- Cross-piece between the two struts of a drone's leg; the tank hangs from it.
- Struts: parallel 20 mm aluminium tubes, 130 mm apart, each with a 4.3 mm cross hole at the rung's mid-height, square to the plane of the two struts.
- Tank brackets: one at each strut, on the side toward the tank. Each needs a flat, 12.5 mm from the strut's axis, and an M4 screw through the cross hole.
- Each bracket brings up to 190 N downward (the rear ones bear most of the tank), acting 24 mm inward of its flat, at a 3 g landing.
- The rung slides on from a strut's end and must then sit without play.
- Outdoors, splashed with crop spray.
- 3,000 a year.

Two collars and a beam in one moulding of PA6-GF30 keep the struts at their distance without loose brackets.

Each collar is 34 mm long, to hold its strut square. It is bored to 20 mm after moulding, since a drafted core would touch the tube only in places. A 2 mm slit and an M4 pinch screw, 17 mm from the strut's axis, close it. The slit runs into the nearest pocket of the beam, whose 2.5 mm walls spring as the screw tightens.

The beam is 12 x 18 mm, with three through pockets and 2 mm ribs between them, so the walls stay even, save for the 5 mm ears at the pinch screws. Flats 12 mm wide and 16 mm high stand on both sides of each collar: one for the bracket, the opposite one for its screw's head. The screw passes through collar and strut, so the 190 N doesn't rely on friction.

The piece is symmetrical top to bottom and cannot be fitted upside down.

The part in CadQuery (millimetres):

```python
"""Tank rung: a moulding, bored for the struts and drilled for the pinch screws and those of the tank's brackets.

z runs along the struts and y from one to the other; the origin lies midway between them, at the rung's mid-height.
"""

import math
import cadquery as cq

SEAT_STOCK = 0.2
LEAD_IN = 0.5
RIB = 2.5
STRUT_PITCH = 130
LEG_D = 20
COLLAR_D, COLLAR_L, PAD_X, CROSS_HOLE = 24.5, 34, 12.5, 4.3
SLIT, PINCH_R, PINCH_W, PINCH_SEAT = 2, 17, 12, 10  # each collar is slit; how far a collar's screw lies from the tube's axis, the width of its ears, and the length of a screw's seat
RUNG_H, RUNG_POCKETS, RUNG_RIB = 18, 3, 2
RUNG_PAD_W, RUNG_PAD_H = 12, 16  # the flat that a tank bracket lies on


def tan(degrees):
    return math.tan(math.radians(degrees))


def collar_core():
    """A collar's bore as it is moulded, with its lead-ins."""
    half, cored, mouth = COLLAR_L / 2, LEG_D / 2 - SEAT_STOCK, LEG_D / 2 + LEAD_IN
    end = half - LEAD_IN - SEAT_STOCK
    return (
        cq.Workplane("XZ")
        .polyline([(0, -half), (mouth, -half), (cored, -end), (cored - end * tan(0.55), 0), (cored, end), (mouth, half), (0, half)])
        .close()
        .revolve(360, (0, 0), (0, 1))
    )


RUNG_COLLARS = [(0, s * STRUT_PITCH / 2, 0) for s in (-1, 1)]
RUNG_PINCHES = [(0, s * (STRUT_PITCH / 2 - PINCH_R), 0) for s in (-1, 1)]


def rung_moulding():
    """Each collar's slit runs into the nearest pocket, whose walls spring as the screw shuts it."""
    half, span = COLLAR_L / 2, STRUT_PITCH - 2 * PINCH_R - PINCH_SEAT
    pocket = (span - (RUNG_POCKETS - 1) * RUNG_RIB) / RUNG_POCKETS
    pocket_outline = cq.Sketch().rect(PINCH_W - 2 * RIB, pocket).vertices().fillet(1.5)
    pocket_core = cq.Workplane("XY").placeSketch(pocket_outline).extrude(RUNG_H / 2, taper=-0.6).val()
    pockets = (
        cq.Workplane("XY")
        .rarray(1, pocket + RUNG_RIB, 1, RUNG_POCKETS)
        .eachpoint(lambda loc: pocket_core.moved(loc))
    )
    slits = cq.Workplane("XY").pushPoints(RUNG_PINCHES).rect(SLIT, PINCH_R).extrude(half, taper=-0.6)

    rung = (
        cq.Workplane("XY")
        .rect(PINCH_W, STRUT_PITCH)
        .extrude(RUNG_H / 2, taper=0.6)
        .union(cq.Workplane("XY").pushPoints(RUNG_COLLARS).circle(COLLAR_D / 2).extrude(half, taper=0.6))
        # seats for a tank bracket and its screw
        .union(cq.Workplane("XY").pushPoints(RUNG_COLLARS).rect(2 * PAD_X, RUNG_PAD_W).extrude(RUNG_PAD_H / 2, taper=0.6))
        .cut(pockets)
        .cut(slits)
        .mirror("XY", union=True)
    )
    for collar in RUNG_COLLARS:
        rung = rung.cut(collar_core().translate(collar))
    return rung


screws = RUNG_PINCHES + RUNG_COLLARS

bores = cq.Workplane("XY").pushPoints(RUNG_COLLARS).circle(LEG_D / 2).extrude(COLLAR_L / 2, both=True)
cross_holes = (
    cq.Workplane("YZ")
    .pushPoints([(y, z) for _, y, z in screws])
    .circle(CROSS_HOLE / 2)
    .extrude(PAD_X, both=True)
)

result = rung_moulding().cut(bores).cut(cross_holes)
```
